- Shows green in a breaker's window whenever the contacts are open, including after a trip with the handle still on. It must leave the window when they are closed.
- Datum: the fixed plastic stud it turns on, 2.4 mm thick; depth from the case's middle plane.
- Driver: the moving contact's 2 mm steel pin. Open, it stands 9 mm behind and 3.2 mm below the stud; closed, 9.25 behind and 0.7 above; tripped, 11.6 behind and 2.5 below.
- The pin's end reaches depth 7.
- Window: 2.1 mm high, centred 2.3 mm above the stud, from depth 1.2 to 6.2. The front wall's inner face is 14.2 mm ahead of the stud.
- At the stud there is free depth only between 5.5 and 7.35.
- No load but its own friction. Yearly need: 1,000,000.

The pin's three positions decide this part. Between open and closed it rises 3.9 mm; the tripped position lies about 2.6 mm behind the open one, on a shallow slope. A slot inclined 12° runs nearly through both, so the flag stands almost the same in either and shows green. Closing pushes across the slot and turns the flag by about 25°, which drops the field clear of the window.

The slot is 2.2 mm wide for the 2 mm pin and allows 5.4 mm of travel, more than the pin uses. The arm is 1.5 mm thick and fits the narrow space at the stud. Only the field, at the front end, widens to 6.5 mm of depth, so it covers the whole window from behind.

It is injection moulded in green PBT-GF30 V0. The colour is in the material and cannot wear off.

The part in build123d (millimetres):

```python
"""Flag. The contact's pin runs in its slot and swings the green field away from the window.

Drawn about its stud, with the contacts open: +X runs to the rear, +Y up, and depth from the middle plane counts along -Z.
CONTACT_PIN and FLAG_STUD are places in the breaker, measured from an origin of its own; only their difference counts here.
"""

from math import cos, radians, sin
from build123d import *

def polar(centre, radius, angle):
    return centre[0] + radius * cos(radians(angle)), centre[1] + radius * sin(radians(angle))


def relative(point, origin):
    return point[0] - origin[0], point[1] - origin[1]


DRAFT = 0.6
CONTACT_PIN = (-42, 4.8)
FLAG_STUD = (-51, 8)
PIN_D = 2
PLAY = 0.1
STUD_D = 2.4
FLAG_Z = (-7.3, -5.8)
FLAG_FIELD = [(-11.9, 4.2), (-13, 4.2), (-13.6, 0.6), (-12.5, 0.6)]
FLAG_SLOT, FLAG_SLANT = 5.4, 12  # runs nearly through the pin's open and tripped places, so the flag shows green in both
CUT, STANDING = Mode.SUBTRACT, (Align.CENTER, Align.CENTER, Align.MIN)


def outline(corners):
    """A face through corners (x, y) or (x, y, radius)."""
    with BuildSketch() as sketch:
        Polygon(*[corner[:2] for corner in corners], align=None)
        for x, y, *radius in corners:
            if radius:
                fillet(sketch.vertices().sort_by_distance((x, y, 0))[0], *radius)
    return sketch.face()


def drafted(face, z0, z1, mode=Mode.ADD, angle=DRAFT):
    """Extrudes a face from z0 to z1, narrowing by the mould's draft."""
    solid = Solid.extrude(Pos(Z=z0) * face, (0, 0, z1 - z0))
    sides = solid.faces().filter_by(Plane.XY, reverse=True)
    add(solid.draft(sides, Plane((0, 0, z0), z_dir=(0, 0, z1 - z0)), angle), mode=mode)


def rod(at, d, z0, z1, mode=Mode.ADD):
    with Locations((*at, z0)):
        Cylinder(d / 2, z1 - z0, align=STANDING, mode=mode)


def bore(at, d, z0, z1):
    rod(at, d, z0, z1, CUT)


pin, (low, high) = relative(CONTACT_PIN, FLAG_STUD), FLAG_Z
with BuildSketch() as arm:
    add(outline([(0, 2), *FLAG_FIELD, (0, -2), (pin[0] - 2, pin[1] - 2), (pin[0], pin[1] + 2)]))
    Circle(2.5)
    with Locations(Location(polar(pin, 1.2, FLAG_SLANT), FLAG_SLANT)):
        SlotCenterToCenter(FLAG_SLOT, 4.4)
        SlotCenterToCenter(FLAG_SLOT, PIN_D + 0.2, mode=CUT)
with BuildPart() as flag:
    drafted(outline(FLAG_FIELD), low, -0.8)
    extrude(Pos(Z=low) * arm.face(), high - low)
    bore((0, 0), STUD_D + 2 * PLAY, low, high)

result = flag.part
```
